- Hoses for a robot's tools hang from this piece, above the forearm.
- It rests on two upright steel struts, Ø18 with flat tops, and is welded to them. Datum: the rear strut's axis; the other stands 125 mm ahead.
- Hoses need support to at least 600 mm ahead of the rear strut.
- Load: 100 N at the front end, in any direction.
- Hose clips must be able to sit anywhere along it and turn.
- Surroundings: oil mist, coolant splash.
- 1,500 pieces a year.

Clips that slide and turn ask for a plain round bar. I saw it 635 mm long, from 15 mm behind the rear strut to 620 mm ahead of it.

The front end hangs 495 mm past the front strut. The 125 mm between the struts bends too, so at Ø22 the end moves 100 × 495² × (495 + 125) / (3 × 210,000 × 11,500) = 2.1 mm under the load, which hoses don't mind.

Each strut sits in a flat-bottomed seat, Ø18.5 and 5 mm deep, so it stands square and can't shift before welding. The seat leaves 17 mm of the bar's height, with a section modulus of about 680 mm³. The stress there is 100 × 495 / 680 = 73 MPa, a third of the yield of S235. The steel welds without preheating, and the bar is plated afterwards.

The part in build123d (millimetres):

```python
"""Hose rod. x runs ahead along the bar's axis, z up; the origin is 25 mm ahead of the rear strut's axis."""

import math
from collections import namedtuple
from build123d import *

Z = Vector(0, 0, 1)
O = (0, 0, 0)
ACROSS = {"X": Plane.YZ, "Y": Plane.ZX, "Z": Plane.XY}  # outlines across X are (y, z), across Y (z, x), across Z (x, y)
COARSE = {3: 0.5, 4: 0.7, 5: 0.8, 6: 1, 8: 1.25, 10: 1.5, 12: 1.75, 16: 2}
DRILL_POINT = 118
CUT = Mode.SUBTRACT
Holes = namedtuple("Holes", "kind mouths way d depth pitch", defaults=[None])  # kind: plain, flat, reamed, tapped, through-tapped, blind
ROD_D = 22
ROD_SPAN = (-40, 595)
STRUTS_X = (-25, 100)
STRUT_D = 18
ROD_FLAT = 6  # from the rod's middle to the seat of a strut
ROD_HOLES = {"struts": Holes("flat", [(x, 0, -ROD_D / 2) for x in STRUTS_X], Z, STRUT_D + 0.5, ROD_D / 2 - ROD_FLAT)}


def outline(points, plane=Plane.XY):
    """A sketch through (u, v) corners; a third number rounds the corner."""
    runs = []
    for a, b, c in zip(points[-1:] + points[:-1], points, points[1:] + points[:1]):
        corner = Vector(b[:2])
        if len(b) > 2 and b[2]:
            u, v = (Vector(a[:2]) - corner).normalized(), (Vector(c[:2]) - corner).normalized()
            half = math.acos(u.dot(v)) / 2
            back = b[2] / math.tan(half)
            runs.append([corner + u * back, corner + (u + v).normalized() * (b[2] / math.sin(half) - b[2]), corner + v * back])
        else:
            runs.append([corner])
    edges = []
    for run, following in zip(runs, runs[1:] + runs[:1]):
        if len(run) > 1:
            edges.append(Edge.make_three_point_arc(*run))
        edges.append(Edge.make_line(run[-1], following[0]))
    return plane * Face(Wire(edges))


def across(axis, at=O, height=0):
    return Plane(Vector(at), ACROSS[axis].x_dir, ACROSS[axis].z_dir).offset(height)


def turn(profile, axis="Z", at=O, mode=Mode.ADD):
    """Revolves (radius, height) corners about an axis."""
    plane = across(axis, at)
    revolve(outline(profile, Plane(plane.origin, plane.x_dir, -plane.y_dir)), Axis(plane.origin, plane.z_dir), mode=mode)


def disc(d, start, end, axis="Z", at=O, mode=Mode.ADD):
    turn([(0, start), (d / 2, start), (d / 2, end), (0, end)], axis, at, mode)


def pitch_of(holes):
    return holes.pitch or COARSE[holes.d]


def drill_of(holes):
    """Diameter and full depth of the drill that goes before a tap or reamer."""
    if holes.kind == "reamed":
        return holes.d - (0.2 if holes.d <= 13 else 0.5), holes.depth + 1
    if holes.kind == "tapped":
        return round(holes.d - pitch_of(holes) + 0.01, 1), holes.depth + 2 * pitch_of(holes)
    if holes.kind == "through-tapped":
        return round(holes.d - pitch_of(holes) + 0.01, 1), holes.depth
    return holes.d, holes.depth


def drill(*patterns):
    """Cuts hole patterns; threads are drawn at their major diameter."""
    for holes in patterns:
        profile = [(0, -0.5), (holes.d / 2, -0.5), (holes.d / 2, holes.depth), (0, holes.depth)]
        if holes.kind in ("tapped", "reamed"):
            d, depth = drill_of(holes)
            profile[-1:] = [(d / 2, holes.depth), (d / 2, depth), (0, depth + d / 2 / math.tan(math.radians(DRILL_POINT / 2)))]
        if holes.kind == "blind":
            profile[-1] = (0, holes.depth + holes.d / 2 / math.tan(math.radians(DRILL_POINT / 2)))
        tool = Solid.revolve(outline(profile, Plane.XZ), 360, Axis.Z)
        add([Plane(Vector(p), z_dir=holes.way) * tool for p in holes.mouths], mode=CUT)


with BuildPart() as rod:
    disc(ROD_D, *ROD_SPAN, "X")
    drill(*ROD_HOLES.values())

result = rod.part
```
